This is the bladed half of a suction fan that must give 2,800 Pa at 18,500 rpm and 4.5 l/s for a window robot. The datum is the motor shaft's shoulder, 6 mm across, on which its back rests. From there the shaft is 4 mm across with a flat 1.5 mm from its axis, and an M4 thread starts 7 mm on. A flat shroud ring with a 24.6 mm eye is welded to the blades, its face 7.5 mm from the datum; it has a groove 0.8 mm deep for each blade. The hood's wall is at radius 39.5 mm. Behind the impeller, the fan mount's closed plate lies 1.5 mm from the datum, and the ring that locates the mount in the hood comes to 0.3 mm from it, at a radius of 38.3 mm and more. The air is damp. Yearly need: 60,000.

Pressure comes from tip speed: at a diameter of 75 mm it is 73 m/s, and ρu² is about 6,300 Pa, so 2,800 Pa asks for a coefficient of 0.44. That is reasonable for backward-curved blades, and the rim clears the hood by 2 mm and the mount's ring, the closest part, by 0.85 mm.

Even a free ring at this speed would see only 1,360 x 73² = 7 MPa, which glass-filled nylon bears easily. It is injection moulded, gated beside the hub so that the melt spreads outward into the blades.

Nine blades, 1.3 mm thick at the root, stand on a 1.5 mm back plate. They leave a 6 mm channel and reach 0.8 mm further, into the shroud's grooves, where their tips melt in. The hub is 7 mm long with a flatted bore, so the flat drives it and the nut clamps it to the shoulder.

The part in CadQuery (millimetres):

```python
"""Impeller. Its back, which rests on the shaft's shoulder, lies at z = 66; hub and blades point to -Z."""

import math
import cadquery as cq

DRAFT = 1
IMPELLER_R, EYE_D, BLADES, BLADE_H, IMPELLER_WALL, IMPELLER_Z, BLADE_SUNK = 37.5, 24.6, 9, 6, 1.5, 66, 0.8
BLADE_T = 1.3
IMPELLER_HUB_D, IMPELLER_HUB_L = 9, 7
FAN_SHAFT_D = 4
FAN_SHAFT_FLAT = 1.5


def tan(degrees):
    return math.tan(math.radians(degrees))


def turned(*profile, at=(0, 0), start=0, angle=360):
    """A solid about a vertical axis from its half section (r, z), turned from the start angle."""
    x, y = polar(1, start)
    plane = cq.Plane(origin=(*at, 0), xDir=(x, y, 0), normal=(y, -x, 0))
    return cq.Workplane(plane).polyline(profile).close().revolve(angle, (0, 0, 0), (0, 1, 0))


def polar(r, degrees, about=(0, 0)):
    return about[0] + r * math.cos(math.radians(degrees)), about[1] + r * math.sin(math.radians(degrees))


BLADE_TOP_Z = IMPELLER_Z - IMPELLER_WALL
SHROUD_Z = BLADE_TOP_Z - BLADE_H
HUB_TIP_Z = IMPELLER_Z - IMPELLER_HUB_L


def drafted_blade(thick):
    """One backward-curved blade; the fan turns the way that tightens its nut."""
    first, middle, last = polar(EYE_D / 2 + 2.2, 0), polar(23.5, 33), polar(IMPELLER_R - 1.5, 55)
    arc = cq.Edge.makeThreePointArc(cq.Vector(*first), cq.Vector(*middle), cq.Vector(*last))
    center, radius = arc.arcCenter(), arc.radius()
    a0, a1 = [math.degrees(math.atan2(y - center.y, x - center.x)) for x, y in (first, last)]

    tip_z = SHROUD_Z - BLADE_SUNK
    root = thick / 2
    tip = root - (BLADE_TOP_Z - tip_z) * tan(DRAFT)
    body = turned(
        (radius - root, BLADE_TOP_Z),
        (radius + root, BLADE_TOP_Z),
        (radius + tip, tip_z),
        (radius - tip, tip_z),
        at=(center.x, center.y),
        start=a0,
        angle=a1 - a0,
    )
    # Rounded ends
    half = [(0, BLADE_TOP_Z), (root, BLADE_TOP_Z), (tip, tip_z), (0, tip_z)]
    return (
        body
        .union(turned(*half, at=first, start=a0 + 180, angle=180))
        .union(turned(*half, at=last, start=a1, angle=180))
    )


def fan_seat(grow=0):
    r, flat = FAN_SHAFT_D / 2 + grow, FAN_SHAFT_FLAT + grow
    y = math.sqrt(r**2 - flat**2)
    return (
        cq.Workplane("XY", origin=(0, 0, HUB_TIP_Z))
        .moveTo(flat, -y)
        .lineTo(flat, y)
        .threePointArc((-r, 0), (flat, -y))
        .close()
    )


# Disc and drafted hub
hub_r = (IMPELLER_HUB_D - 0.8) / 2
impeller = turned(
    (0, IMPELLER_Z),
    (IMPELLER_R, IMPELLER_Z),
    (IMPELLER_R, BLADE_TOP_Z),
    (hub_r + (BLADE_TOP_Z - HUB_TIP_Z) * tan(3), BLADE_TOP_Z),
    (hub_r, HUB_TIP_Z),
    (0, HUB_TIP_Z),
)

# Blades
blade = drafted_blade(BLADE_T)
for k in range(BLADES):
    impeller = impeller.union(blade.rotate((0, 0, 0), (0, 0, 1), k * 360 / BLADES))

# Fillets round the roots of hub and blades, not the disc's rim
inside_rim = IMPELLER_R - 0.4
impeller = impeller.edges(
    cq.selectors.BoxSelector(
        (-inside_rim, -inside_rim, BLADE_TOP_Z - 0.1),
        (inside_rim, inside_rim, BLADE_TOP_Z + 0.1),
        boundingbox=True,
    )
).fillet(IMPELLER_WALL / 2)

# Seat of the flatted shaft
result = impeller.cut(fan_seat(0.03).extrude(IMPELLER_HUB_L))
```
